- Keeps branches off the engine and hydraulics of a forestry carrier, and carries a light saw holder on its right. It takes no winch or loader load.
- Datum: the line through its two rear M8 bolts, at the machine's middle. All distances run in a plane that falls 22° forward from the machine's deck; the deck rises 7°, so on level ground the plane falls 15°.
- Rear: two tabs with outer faces 465 mm to each side.
- Front: the face of a 30 mm square post, 548 mm ahead. An M10 bolt through the post, 30 mm below the tube's centre line, holds a separate 6 mm tab that is welded under the tube.
- Inside it, a valve's corner reaches 274 mm to the left at 378 mm ahead.
- Must come off with spanners for engine work.
- Rain and mud; water must not stay inside.
- 100 a year.

One bent tube does the job with the fewest joints. I take S355 tube, 25 × 2 mm, light enough for one person to lift off.

From the tabs it runs straight forward, then turns inward in two steps on each side and crosses in front of the post. All bends have one radius, 75 mm, and lie in one plane, so a single tool makes them. The path clears the valve's corner by about 25 mm.

The ends are pressed flat over 42 mm, to 4 mm thick and about 38 wide. They lie directly on the tabs, and each takes a 9 mm hole for its bolt; no welded lugs are needed there. These two bolts lie on one line and would let the bow swing up, away from the post, so the front tab must be welded on before the bow is fitted; the program below draws the tube alone.

The front is the lowest point, so a 5 mm hole in its underside drains the tube.

CAD program (build123d, mm):

```python
"""Engine bow. The origin is midway between the tube's rear ends, 20 mm behind the line through the bolts; x runs forward down the slope, y to the left, z up and square to the bow's plane."""

import math
from build123d import *

SIDES = (-1, 1)  # right, left
CLEAR = {5: 5.5, 6: 6.6, 8: 9, 10: 11, 12: 13.5, 16: 17.5}
CASE_TOP = -35
ENGINE_PLATE_T = 10
LEG_FOOT_U = 1402
LEG_HEAD = (1448, 345)
BOW_START, BOW_SLOPE, BOW_D, BOW_CORNERS = (912, 365), 22, 25, ((0, 467), (125, 467), (440, 295), (586, 90))


def heading(p, q):
    return math.degrees(math.atan2(q[1] - p[1], q[0] - p[0]))


ENGINE_PLATE_TOP = CASE_TOP + ENGINE_PLATE_T
LEG_FOOT = (LEG_FOOT_U, ENGINE_PLATE_TOP)
LEG_LEAN = 90 - heading(LEG_FOOT, LEG_HEAD)


def leg_front(w):
    """The front face of the post (LEG in the names), at height w above the machine's deck."""
    return (LEG_FOOT_U + (w - ENGINE_PLATE_TOP) * math.tan(math.radians(LEG_LEAN)) + 15 / math.cos(math.radians(LEG_LEAN)), w)


BOW_REACH = (leg_front(BOW_START[1])[0] - BOW_START[0] + BOW_D / 2 / math.cos(math.radians(LEG_LEAN))) * math.cos(math.radians(LEG_LEAN)) / math.cos(math.radians(BOW_SLOPE - LEG_LEAN))
BOW_HALF = [*BOW_CORNERS[:-1], (BOW_REACH, BOW_CORNERS[-1][1])]
BOW_PATH = [*((s, -y, 0) for s, y in BOW_HALF), *((s, y, 0) for s, y in BOW_HALF[::-1])]
U, Y, W = Vector(1, 0, 0), Vector(0, 1, 0), Vector(0, 0, 1)
CUT, FAR = Mode.SUBTRACT, 1500
VIEWS = {"u": (Plane.YZ, U), "y": (Plane.XZ, Y), "w": (Plane.XY, W)}  # sketches are (y, w), (u, w) and (u, y)


def corner(before, at, after, r):
    """Start, middle and end of the arc of radius r in a corner; a negative r gives a chamfer's ends."""
    a, b = (before - at).normalized(), (after - at).normalized()
    half = math.radians(a.get_angle(b)) / 2
    leg = r / math.tan(half) if r > 0 else -r
    return at + a * leg, at + (a + b).normalized() * (r / math.sin(half) - r), at + b * leg


def route(points, radii, close=False):
    """Lines through the points, with the corners rounded."""
    turns = [corner(points[k - 1], p, points[(k + 1) % len(points)], r) if r else (p, p, p) for k, (p, r) in enumerate(zip(points, radii))]
    edges = []
    for k, ((a, mid, b), r) in enumerate(zip(turns, radii)):
        if r:
            edges.append(Edge.make_three_point_arc(a, mid, b) if r > 0 else Edge.make_line(a, b))
        if (close or k + 1 < len(turns)) and (turns[(k + 1) % len(turns)][0] - b).length > 1e-6:
            edges.append(Edge.make_line(b, turns[(k + 1) % len(turns)][0]))
    return Wire(edges)


def outline(*corners):
    """A polygon; a third number rounds its corner, or chamfers it if negative."""
    return Face(route([Vector(*c[:2]) for c in corners], [c[2] if len(c) > 2 else 0 for c in corners], True))


def oblong(x0, x1, y0, y1, r=0):
    return outline((x0, y0, r), (x1, y0, r), (x1, y1, r), (x0, y1, r))


def disc(d, at=(0, 0)):
    return Face(Wire.make_circle(d / 2, Plane((*at, 0))))


def section(kind):
    if kind["type"] in ("round", "tube"):
        return Face(disc(kind["d"]).outer_wire(), [disc(kind["d"] - 2 * kind["wall"]).outer_wire()] if "wall" in kind else [])
    w, h, wall = kind["w"] / 2, kind["h"] / 2, kind.get("wall", 0)
    if kind["type"] == "channel":
        return outline((-w, 0), (w, 0), (w, 2 * h), (w - wall, 2 * h), (w - wall, wall), (wall - w, wall), (wall - w, 2 * h), (-w, 2 * h))
    return Face(oblong(-w, w, -h, h, kind["r"]).outer_wire(), [oblong(wall - w, w - wall, wall - h, h - wall, kind["r"] - wall).outer_wire()] if wall else [])


def slab(sketch, start, end, way="w", mode=Mode.ADD):
    plane, along = VIEWS[way]
    extrude([(plane * face).translate(along * start) for face in (sketch if isinstance(sketch, list) else [sketch])], end - start, dir=along, mode=mode)


def window(sketch, way="y"):
    slab(sketch, -FAR, FAR, way, CUT)


def holes(d, spots, way="y"):
    window([disc(d, p) for p in spots], way)


def pipe(d, wall, corners, r):
    path = route([Vector(p) for p in corners], [0, *[r] * (len(corners) - 2), 0])
    sweep(Plane(path @ 0, z_dir=path % 0) * section(dict(type="tube", d=d, wall=wall) if wall else dict(type="round", d=d)), path)


BOW_BEND = 75
BOW_FLAT, BOW_WALL, BOW_DRAIN = 42, 2, (BOW_REACH, 35)


def pressed(x, y, wide, thick):
    """A tube's outline across x, where it is pressed to this width and thickness."""
    side, high = thick / 2 * (0.71 + 0.2 * (wide - thick) / wide), (wide - thick) / 2 + thick * 0.355
    ends = [(x, y + i * side, k * high) for i, k in ((1, -1), (1, 1), (-1, 1), (-1, -1))]
    middles = [(x, y + thick / 2, 0), (x, y, wide / 2), (x, y - thick / 2, 0), (x, y, -wide / 2)]
    return Wire([Edge.make_three_point_arc(ends[k], middles[k], ends[(k + 1) % 4]) for k in range(4)])


wide, run = math.pi * (BOW_D - BOW_WALL) / 2 + BOW_WALL, 1.2 * BOW_D
path = [(BOW_FLAT + run, BOW_PATH[0][1], 0), *BOW_PATH[1:-1], (BOW_FLAT + run, BOW_PATH[-1][1], 0)]
with BuildPart() as part:
    pipe(BOW_D, BOW_WALL, path, BOW_BEND)
    for s in SIDES:
        y = s * BOW_CORNERS[0][1]
        add(Solid.make_loft([pressed(0, y, wide, 2 * BOW_WALL), pressed(BOW_FLAT, y, wide, 2 * BOW_WALL), pressed(BOW_FLAT + run, y, BOW_D - 0.1, BOW_D - 0.1)], True))
    holes(CLEAR[8], [(20, 0)])
    slab(disc(5, BOW_DRAIN), -BOW_D, 0, "w", CUT)  # drains it

result = part.part
```
